- Keeps dirt thrown by a drive wheel away from the electrics inside a closed vehicle.
- Datums: inner face of the side panel, measured inward; upper face of the floor plate; the axle's line.
- Wheel: 150 mm diameter, between 63 and 103 mm inward. Its axle is 45 mm up and moves ±9 mm.
- Drive frame: starts at 109 mm. Through it come a 28 mm hub and four screw heads, 8.5 mm across on a 52 mm circle at 45°, which reach out to 104 mm. They move with the axle.
- A frame rail, 30 x 30 mm, lies on the floor plate against the side panel.
- The floor opening under the wheel is 158 mm long.
- M5 threads in the floor plate, 66 mm inward and 93 mm to each side of the axle.
- The side panel closes the outer side; the housing goes on from above, after the drive.
- No load but its own weight; 80 a year.

A five-sided cover is not needed: the side panel and the floor close two sides. What remains is a roof, two legs with feet and one inner wall, folded from a single 2 mm sheet of 5052-H32.

Inside it is 160 mm long and 133 mm high. The wheel has 5 mm at each end and, fully raised, 4 mm above: 45 + 9 + 75 = 129 mm. The inner wall stands between wheel and drive frame, 3 mm from the one and 1 mm from the other.

That wall needs a slot, open at the bottom so that the housing drops over the hub. It is 50 mm wide because the screw heads reach 22.6 mm from the axle, and 79 mm high so that they clear at full rise.

Notches of 30 x 31 mm let the legs pass the rail. Gaps of 2.5 mm between the wall and the legs keep its fold clear of the bends beside it. Two 6.6 mm holes in the feet take the screws.

The model, in OpenSCAD:

```openscad
/* Wheel housing. Half a folded box, open at x = 0 toward the side panel, whose inner face is at x = 1; its wall has a slot for the hub, and its legs clear the side rail.
z = 0 is the upper face of the floor plate, and the axle's line is at y = 0. */

$fn = 96;

WIDTH = 600;
CLEARANCE = 25;
FLOOR_T = 5;
PANEL_T = 2;
FLOOR_Z = CLEARANCE + FLOOR_T;
CLEAR_6 = 6.6;  // ISO 273 medium
RAIL = 30;
// folded boxes
SHEET_T = 2;
WALL_GAP = 0.5;
WALL_RELIEF = 0.5;
WHEEL_D = 150;
WHEEL_W = 40;
TRACK = 430;
// the axle's height above the ground, and how far it moves up and down
AXLE_Z = WHEEL_D / 2;
TRAVEL = 9;
GUIDE_W = 32;
WHEEL_GAP = 6;
GUIDE_X = (TRACK - WHEEL_W - GUIDE_W) / 2 - WHEEL_GAP;
HOUSING_SPAN = WHEEL_D + 10;
HOUSING_H = WHEEL_D + TRAVEL + 4 - FLOOR_Z;
HOUSING_FOOT = 20;
HOUSING_GAP = 1;
HOUSING_SLOT = 50;
HOUSING_X = WIDTH / 2 - PANEL_T - HOUSING_GAP;
HOUSING_L = HOUSING_X - GUIDE_X - GUIDE_W / 2 - HOUSING_GAP;
HOUSING_SLOT_H = AXLE_Z + TRAVEL + HOUSING_SLOT / 2 - FLOOR_Z;
HOUSING_NOTCH = [RAIL, RAIL + HOUSING_GAP];
HOUSING_SCREW = [-65, 93];
BOTH = [-1, 1];
eps = 0.01;


module rounded_rectangle(w, h, r) {
    offset(r = r) square([w - 2 * r, h - 2 * r], center = true);
}

// The space under a top hat, down to below its feet.
module hat_inside(span, height, foot, t) {
    w = span + 2 * t + 4 * foot;
    offset(r = -2 * t) offset(delta = 2 * t)
        offset(r = t) offset(delta = -t)
            union() {
                translate([-span / 2, -foot]) square([span, height + foot]);
                translate([-w / 2, -foot]) square([w, foot]);
            }
}

// A top hat of sheet on y = 0, span wide and height high inside, bent at a radius of one thickness.
module hat_section(span, height, foot, t) {
    b = span / 2 + t;
    intersection() {
        difference() {
            offset(delta = t) hat_inside(span, height, foot, t);
            hat_inside(span, height, foot, t);
        }
        translate([-b - foot, 0]) square([2 * (b + foot), height + t]);
    }
}

// A U of sheet on y = 0, span wide inside and height high outside.
module channel_section(span, height, t) {
    difference() {
        intersection() {
            translate([0, height]) rounded_rectangle(span + 2 * t, 2 * height, 2 * t);
            translate([-span / 2 - t, 0]) square([span + 2 * t, height]);
        }
        translate([0, t + height]) rounded_rectangle(span, 2 * height, t);
    }
}

function wall_width(span, t) = span - 2 * (t + WALL_RELIEF);

// A top hat along X, closed at both ends by walls that are bent down from its roof, length apart inside.
module folded_box(span, height, foot, t, length) {
    rotate([90, 0, 90])
        linear_extrude(height = length - 2 * t, center = true)
            hat_section(span, height, foot, t);
    translate([0, 0, height + t])
        rotate([-90, 0, 0])
            linear_extrude(height = wall_width(span, t), center = true)
                channel_section(length, height + t - WALL_GAP, t);
}


difference() {
    folded_box(HOUSING_SPAN, HOUSING_H, HOUSING_FOOT, SHEET_T, 2 * (HOUSING_L - SHEET_T));

    // the half beyond x = 0
    translate([0, -HOUSING_SPAN, -eps])
        cube([HOUSING_L + eps, 2 * HOUSING_SPAN, HOUSING_H + SHEET_T + 2 * eps]);

    // clearance for the side rail
    rotate([90, 0, 0])
        linear_extrude(height = 2 * HOUSING_SPAN, center = true)
            rounded_rectangle(2 * HOUSING_NOTCH[0], 2 * HOUSING_NOTCH[1], 1);

    // slot for the hub
    translate([-HOUSING_L - eps, 0, 0])
        rotate([90, 0, 90])
            linear_extrude(height = HOUSING_L + eps)
                rounded_rectangle(HOUSING_SLOT, 2 * HOUSING_SLOT_H, 4);

    // screw holes in the feet
    for (s = BOTH)
        translate([HOUSING_SCREW[0], s * HOUSING_SCREW[1], -eps])
            cylinder(d = CLEAR_6, h = SHEET_T + 2 * eps);
}
```
